- Holds one parcel on a moving robot and lets it slide off sideways when tipped by 60°.
- Datum: floor under the robot's middle; y toward the chute, z up.
- Parcel: up to 5 kg and 330 x 280 mm, laid in from above, often in film. The robot speeds up and brakes along x at 1.5 m/s².
- Carrier below: a flat face that climbs 10° toward +y, with four M5 threads on an 80 mm square centred at y 38, z 175.
- Screws: M5 button heads, 2.75 mm high, each on a brass limiter: body 8.3 x 3 mm, head 10.6 x 1 mm.
- Hinge: along x, at y 130, z 152.
- Four rests: tops at z 154, at x ±178, y ±59, about 15 mm across. They take the weight when the tray is down.
- Body: side at y 178. Tipped, the parcel must leave at least 20 mm beyond it.
- Height limit: z 260.
- 3,000 a year, -10 to 55 °C.

A smooth scoop with feet, ribs and screw seats in one piece is a job for injection moulding; ABS slides well enough and takes knocks.

The floor lies along the carrier, so its 10° climb holds a parcel against the high wall. That wall's rim reaches z 230. The end walls take the 1.5 m/s², and lean out by 13°, which eases loading and demoulding. The chute side is open. There the lip curves down by 8 mm, reaches y 203 at rest, and stands about 32 mm outside the body when tipped.

The wall is 3 mm thick. Ribs below are 1.8 mm, thin enough not to mark the sliding face. The feet are cut level at z 154, so two are short and two long.

Dimples sink the M5 heads 0.25 mm under the floor, where film cannot catch. Each seat is bored for a brass limiter, because ABS would creep under the clamp.

The part in build123d (millimetres):

```python
"""Tray, in its own frame: z = 0 is the floor's underside, and +y runs along the floor to the lip.

TRAY_PLACE sets it on the robot: 172 above the ground, climbing 10 degrees toward +y.
"""

from functools import cache
from math import cos, radians, sin, tan
from build123d import *

DECK_Z = 135
REST_X, REST_Y = 178, 59
REST_H = 19
TRAY_Z, TRAY_SLOPE, TRAY_WALL = 172, 10, 3
TRAY_HALF, END_LEAN = 186, 13
TRAY_BACK, BACK_LEAN = 118, 26
FACET_AT, FACET_TURN, FACET_LEAN = 207, 40, 4
RIM_H, RIM_FALL = 56, 11
FACET_R, FLOOR_R = 22, 12
WALL_END, LIP_END, LIP_HALF, LIP_DROP = 124, 205, 130, 8
FOOT_D = 15
TRAY_SCREW_PITCH, TRAY_SCREW_Y, TRAY_BOSS_H = 80, 38, 4
TRAY_SEAT = TRAY_WALL - TRAY_BOSS_H
TRAY_LIMITER = (6.1, 8.3, TRAY_WALL, 10.6)
UP = (Align.CENTER, Align.CENTER, Align.MIN)
DOWN = (Align.CENTER, Align.CENTER, Align.MAX)
FAR = 320  # beyond every piece


def polar(length, angle):
    return length * cos(radians(angle)), length * sin(radians(angle))


def four_corners(x, y, centre=(0, 0)):
    return [(centre[0] + i * x, centre[1] + k * y) for i in (-1, 1) for k in (-1, 1)]


def drafted(d, height, draft=1.0, align=UP, mode=Mode.ADD):
    """A boss or core pin that is d across where it stands, and narrows away from there (widens, if draft is negative)."""
    far = d / 2 - height * tan(radians(draft))
    Cone(*((d / 2, far) if align == UP else (far, d / 2)), height, align=align, mode=mode)


RESTS = four_corners(REST_X, REST_Y)
TRAY_PLACE = Location((0, 0, TRAY_Z), (TRAY_SLOPE, 0, 0))
RIM_PLANE = Plane((0, 0, RIM_H), x_dir=(1, 0, 0), z_dir=(0, *polar(1, 90 - RIM_FALL)))
WALL_END_PLANE = Plane((0, WALL_END, 0), x_dir=(1, 0, 0), z_dir=(0, *polar(1, 4)))


@cache
def tray_form(inset):
    """The scoop as one solid that runs past rim and wall ends, or the room in it."""
    walls = [(0, TRAY_HALF, END_LEAN), (180, TRAY_HALF, END_LEAN), (-90, TRAY_BACK, BACK_LEAN),
             (-FACET_TURN, FACET_AT, FACET_LEAN), (180 + FACET_TURN, FACET_AT, FACET_LEAN)]
    with BuildPart() as form:
        with Locations((0, 0, inset)):
            Box(2 * FAR, 2 * FAR, 2 * RIM_H, align=UP)
        for turn, distance, lean in walls:
            out, down = polar(1, lean)
            split(bisect_by=Plane(polar(distance, turn), z_dir=(*polar(out, turn), -down)).offset(-inset), keep=Keep.BOTTOM)
        fillet([e for e in form.edges() if e.bounding_box().size.Z > RIM_H and e.center().Y < 0], FACET_R - inset)
        fillet([e for e in form.edges().group_by(Axis.Z)[0] if e.center().Y < FAR - 1], FLOOR_R - inset)
    return form.part


def lip_section(low, high):
    """The lip from the side: it curves gently down from the floor."""
    with BuildSketch(Plane.YZ) as section:
        with BuildLine():
            for z in (low, high):
                TangentArc((WALL_END, z), (LIP_END, z - LIP_DROP), tangent=(1, 0))
            Line((LIP_END, low - LIP_DROP), (LIP_END, high - LIP_DROP))
            Polyline((WALL_END, low), (WALL_END - 20, low), (WALL_END - 20, high), (WALL_END, high))
        make_face()
    return section.sketch


TRAY_SCREWS = four_corners(TRAY_SCREW_PITCH / 2, TRAY_SCREW_PITCH / 2, (0, TRAY_SCREW_Y))

root = TRAY_HALF - FLOOR_R + 1
with BuildPart() as lip:
    with BuildSketch(Plane.XY.offset(-2 * LIP_DROP)) as outline:
        half = [(root, WALL_END - 10), (root, WALL_END + 12), (LIP_HALF, LIP_END - 0.1)]
        Polygon(*half, *[(-x, y) for x, y in reversed(half)], align=None)
        fillet(outline.vertices().group_by(Axis.Y)[-1], 25)
    extrude(amount=4 * LIP_DROP)
    extrude(lip_section(0, TRAY_WALL), FAR, both=True, mode=Mode.INTERSECT)
tips = [(TRAY_PLACE.inverse() * Pos(x, y, DECK_Z + REST_H)).position for x, y in RESTS]
with BuildPart() as feet:
    with Locations(*[(tip.X, tip.Y, FLOOR_R) for tip in tips]):
        drafted(FOOT_D + 1, 50, 1, DOWN)
        drafted(FOOT_D - 5, 50, -0.6, DOWN, Mode.SUBTRACT)
    split(bisect_by=Plane(tips[0], z_dir=(0, *polar(1, 90 - TRAY_SLOPE))))
with BuildPart() as tray:
    add(tray_form(0))
    add(feet.part)
    add(tray_form(TRAY_WALL), mode=Mode.SUBTRACT)
    split(bisect_by=RIM_PLANE, keep=Keep.BOTTOM)
    split(bisect_by=WALL_END_PLANE, keep=Keep.BOTTOM)
    add(lip.part)
    with BuildSketch():  # ribs under the floor
        with Locations((0, TRAY_SCREW_Y - TRAY_SCREW_PITCH / 2)), GridLocations(0, TRAY_SCREW_PITCH, 1, 3):
            Rectangle(2 * root - 24, 1.8)
        with GridLocations(TRAY_SCREW_PITCH, 0, 4, 1):
            Rectangle(1.8, 2 * TRAY_BACK - 30)
    extrude(amount=-TRAY_BOSS_H, taper=1.5)
    with Locations(*TRAY_SCREWS):  # dimples sink the screws' heads under the sliding face
        drafted(17.5, TRAY_BOSS_H, 5, DOWN)
        with Locations((0, 0, TRAY_SEAT)):
            drafted(11.5, 5, -5, mode=Mode.SUBTRACT)
        Hole(TRAY_LIMITER[1] / 2)

result = tray.part
```
